Above each drive wheel of an indoor robot, a crosspiece ties two posts together and holds the top of the wheel's suspension. Datum: the middle of its upper face, level with the post tops.

- The posts are 30 mm square steel tube, 320 mm apart face to face. The crosspiece is welded between them.
- A damper hangs at the middle on an 8 mm cross pin, 12 mm below the datum. Its eye is 13.5 mm wide with a 7 mm radius.
- Two upright 12 mm guide rods end under it at ±78 mm. Their tops are tapped M6 and need slight adjustment to stand parallel.
- The damper's spring pushes up with 310 N at full travel; the rods push sideways with 80 N together.
- The damper's 32 mm collars begin 24 mm below the datum. 
- Dry rooms; 600 needed yearly.

Stock 20 x 20 x 3 mm steel channel, laid open side down, does the whole job with a saw cut and four holes. Its 14 mm inside width takes the 13.5 mm eye between two walls, so the pin is held at both ends, and the 12 mm rods also end inside it. At 20 mm deep it stays 4 mm above the collars.

The worst section is the middle, where the 8 mm pin hole passes both walls. Taken as hinged at the posts, the moment is 310 × 320 / 4 = 25 N m. The net section there has a modulus of about 345 mm³, which gives 72 MPa against a yield of 235 MPa.

The rods are screwed from above through 6.6 mm holes in the back. That leaves 0.3 mm each way to let the rods stand parallel before tightening.

The part in FreeCAD (millimetres):

```python
"""Strut channel. Origin in the middle of its back's outer face. It is drawn upside down, open toward +z; on the robot z points down, and it lies open side down between two posts, and holds the damper's eye and the guide rods."""

import FreeCAD as App
import Part
from FreeCAD import Vector

SIDES = (-1, 1)
CLEAR = {3: 3.4, 4: 4.5, 5: 5.5, 6: 6.6}  # clearance holes
DECK_Z = 290
DECK_T = 4
HANGER_T = 3
BASE_Z = 39
BASE_T = 4
BASE_TOP = BASE_Z + BASE_T
POST = 30
POST_X = 175
CAP_T = 6
BEAM_H = 20
FRAME_Z = DECK_Z - DECK_T - BEAM_H
POST_H = FRAME_Z - HANGER_T - CAP_T - BASE_TOP
WHEEL_R = 100
GUIDE_X = 78
EYE_Z = 25
EYE_D = 8
CHANNEL, CHANNEL_WALL, CHANNEL_L, CHANNEL_Z = 20, 3, 2 * POST_X - POST, BASE_TOP + POST_H
DAMPER_L = 120
DAMPER_Z = WHEEL_R + EYE_Z + DAMPER_L

channel = Part.makeBox(CHANNEL_L, CHANNEL, CHANNEL, Vector(-CHANNEL_L / 2, -CHANNEL / 2, 0))
inner = CHANNEL - 2 * CHANNEL_WALL
channel = channel.cut(Part.makeBox(CHANNEL_L, inner, CHANNEL, Vector(-CHANNEL_L / 2, -inner / 2, CHANNEL_WALL)))

for sx in SIDES:
    channel = channel.cut(Part.makeCylinder(CLEAR[6] / 2, CHANNEL_WALL + 2, Vector(sx * GUIDE_X, 0, -1)))

eye = Part.makeCylinder(EYE_D / 2, CHANNEL + 2, Vector(0, -CHANNEL / 2 - 1, CHANNEL_Z - DAMPER_Z), Vector(0, 1, 0))
channel = channel.cut(eye)

result = channel
Part.show(result)
```
